- Holds a servo motor in a robot's base and lets a fitter tension its belt.
- Datum: the driven pulley's axis. x runs to the motor, whose axis is at 111, in mm.
- Motor: upright, shaft down, 1.3 kg; flange 60 square, pilot 50 × 2.5, four M4 threads on a 70 circle at 45°.
- Seat: two level ledges, x 56 to 96, from 36 to 51.8 either side of the middle. M4 threads at x 66 and 90, ±41.
- Side walls at ±51.8; free along x from 44 to 175.
- The belt pulls the shaft towards the datum with up to 120 N, 17 below the motor's flange.
- The motor must move 1.5 each way along x.
- Dry inside; 40 a year.

The motor's axis lies 15 mm beyond the ledges, so the plate has to carry it overhung. The belt tips it with 120 × 0.017 = 2.0 N m, and the motor's weight adds about 0.2. At the ledges' end, the pilot hole leaves 52 mm of width. In 3 mm steel that is 2,200 / (52 × 9 / 6) = 28 MPa, so 3 mm is enough.

The plate is 86 × 93 mm and clears each side wall by 5 mm. Four slots, 4.5 mm wide with 3 mm of travel, run along the belt and give the 1.5 mm each way. The 50.3 mm hole centres the motor by its pilot, and four 4.5 mm holes take its screws.

Everything is a profile in flat sheet, so the laser makes it in one pass. The plate is tumbled to remove burrs and zinc plated.

CAD program (build123d, mm):

```python
"""J1 motor plate. The origin lies on the motor's axis, at x = 111 from the brief's datum; z looks up, and the motor's flange sits on z = 0."""

import math
from types import SimpleNamespace as Sizes
from build123d import *

CLEAR = {3: 3.4, 4: 4.5, 5: 5.5, 6: 6.6, 8: 9}


def polar(radius, angle, centre=(0, 0)):
    return centre[0] + radius * math.cos(math.radians(angle)), centre[1] + radius * math.sin(math.radians(angle))


def ring(circle, count, first=0, centre=(0, 0)):
    """Spots on a bolt circle."""
    return [polar(circle / 2, first + 360 * k / count, centre) for k in range(count)]


def grid(us, vs):
    return [(u, v) for u in us for v in vs]


def pair(half, middle=0):
    return middle - half, middle + half


def panel(us, vs, radius=0):
    with BuildSketch() as sketch:
        with Locations((sum(us) / 2, sum(vs) / 2)):
            Rectangle(abs(us[1] - us[0]), abs(vs[1] - vs[0]))
        if radius:
            fillet(sketch.vertices(), radius)
    return sketch.sketch


SERVO_400 = Sizes(side=60, case=70, brake=32, encoder=28, pilot=50, pilot_h=2.5, circle=70, m=4, shaft=14, shaft_l=23, key=(5, 9, 14), rotor=30, side_plug=None)
SLIDE = 1.5  # a motor plate moves so far each way to tension its belt
J1_SPAN = 111
J1_PLATE_SCREWS = grid((66, 90), pair(41))
outline = panel((58 - J1_SPAN, 33), pair(46.5), 5)
thick = 3
servo = SERVO_400
slots = [(x - J1_SPAN, y) for x, y in J1_PLATE_SCREWS]
m = 4
slide_angle = 0

with BuildPart() as plate:
    with BuildSketch():
        add(outline)
        Circle(servo.pilot / 2 + 0.15, mode=Mode.SUBTRACT)
        with Locations(*ring(servo.circle, 4, 45)):
            Circle(CLEAR[servo.m] / 2, mode=Mode.SUBTRACT)
        with Locations(*slots):
            SlotCenterToCenter(2 * SLIDE, CLEAR[m], rotation=slide_angle, mode=Mode.SUBTRACT)
    extrude(amount=-thick)

result = plate.part
```
